- Stiffens the 3 mm steel floor plate of an indoor robot over a front caster, so that a door sill hit at full speed doesn't bend the plate.
- Datum: the caster's stem axis, on top of the plate.
- The M10 stem stands 17 mm above the plate. Its nut, 16 mm across flats and 11.4 mm high, must still fit and be tightened from above.
- Two screws tie the plate to the body's side, 28 mm ahead of the stem and 79 mm behind it, both 27 mm outboard. They take the load.
- Blow at the wheel's axle, 27 mm behind the stem and 72.5 mm below the datum: 930 N rearward and 700 N upward.
- Room: 18 mm outboard of the stem, 54 mm ahead, 97 mm behind, 100 mm up.
- Dry indoor air, wet floors below. 2,000 a year.

The plate needs depth between the two body screws, and there are only 18 mm outboard of the stem. A channel gives that depth with its open side up, so the nut sits inside on the web.

It is laser-cut from 3 mm S235 and folded to 34 x 24 mm, which leaves 1 mm to the neighbour outboard. The flat between the bends is about 22 mm wide, enough for a nut of 18.5 mm across its corners. An 11 mm hole clears the stem.

The channel runs from 44 mm ahead of the stem to 94 mm behind it, some 15 mm past each screw. Taken as a beam between the screws, it sees about 990 N x 79 mm = 78 N·m just behind the stem. With the hole taken off and the bends' radii counted, its section modulus is about 725 mm³, so the stress is near 108 MPa, under half of yield, before the plate helps. Stitch welds join it to the plate, as S235 welds readily and both are then coated together.

CAD program (build123d, mm):

```python
"""Caster rib. Stitch-welded over a front caster, about its stem; it carries a sill's blow to the shell's screws ahead of the caster and behind it."""

from build123d import *

SKIN = 1.52
PLATE = 3.04
CLEAR = {3: 3.4, 4: 4.5, 5: 5.5, 6: 6.6, 10: 10.5}
DRIVE_Y = -8
CASTER_X = 143
CASTER_PITCH = 206
CASTER_RIB, CASTER_RIB_YS = (34, 24), (-258, -120)


def at_y(y):
    """The front view (x, z) at y; it faces the front."""
    return Plane.XZ.offset(-y)


def outline(*corners):
    """A face through corners (u, v) or (u, v, radius)."""
    area = sum(a[0] * b[1] - b[0] * a[1] for a, b in zip(corners, corners[1:] + corners[:1]))
    corners = corners if area > 0 else corners[::-1]
    face = Face(Wire.make_polygon([c[:2] for c in corners]))
    for u, v, radius in (c for c in corners if len(c) == 3):
        face = face.fillet_2d(radius, [face.vertices().sort_by_distance((u, v, 0))[0]])
    return face


def beside(path, distance):
    """The path moved to its left by distance, with mitred corners."""
    ways = [(Vector(b[:2]) - Vector(a[:2])).normalized() for a, b in zip(path, path[1:])]
    lefts = [Vector(-w.Y, w.X) for w in ways]
    moved = [Vector(p[:2]) + (a + b) * (distance / (1 + a.dot(b))) for p, a, b in zip(path, lefts[:1] + lefts, lefts + lefts[-1:])]
    return [(p.X, p.Y) for p in moved]


def folded(*path, t=SKIN, r=SKIN):
    """The section of a folded sheet; the metal lies left of the path, r is the inside radius."""
    other = beside(path, t)
    near, far = [path[0]], [other[0]]
    for a, b, c, twin in zip(path, path[1:], path[2:], other[1:]):
        turns_left = (b[0] - a[0]) * (c[1] - b[1]) > (b[1] - a[1]) * (c[0] - b[0])
        near.append((*b, r + t * turns_left))
        far.append((*twin, r + t * (not turns_left)))
    return outline(*near, path[-1], other[-1], *far[::-1])


def holes(plane, places, d, depth=2 * SKIN):
    with Locations(plane), Locations(*places):
        Cylinder(d / 2, 2 * depth, mode=Mode.SUBTRACT)


def four(u, v, at=(0, 0)):
    return [(at[0] + a * u, at[1] + b * v) for a in (1, -1) for b in (1, -1)]


CASTERS = four(CASTER_X, CASTER_PITCH, (0, DRIVE_Y))
FRONT_CASTERS = [at for at in CASTERS if at[1] < 0]

x, (front, rear) = CASTER_RIB[0] / 2, (y - FRONT_CASTERS[0][1] for y in CASTER_RIB_YS)
with BuildPart() as rib:
    extrude(at_y(rear) * folded((-x, CASTER_RIB[1]), (-x, 0), (x, 0), (x, CASTER_RIB[1]), t=PLATE, r=PLATE), amount=rear - front)
    holes(Plane.XY, [(0, 0)], CLEAR[10] + 0.5, PLATE)

result = rib.part
```
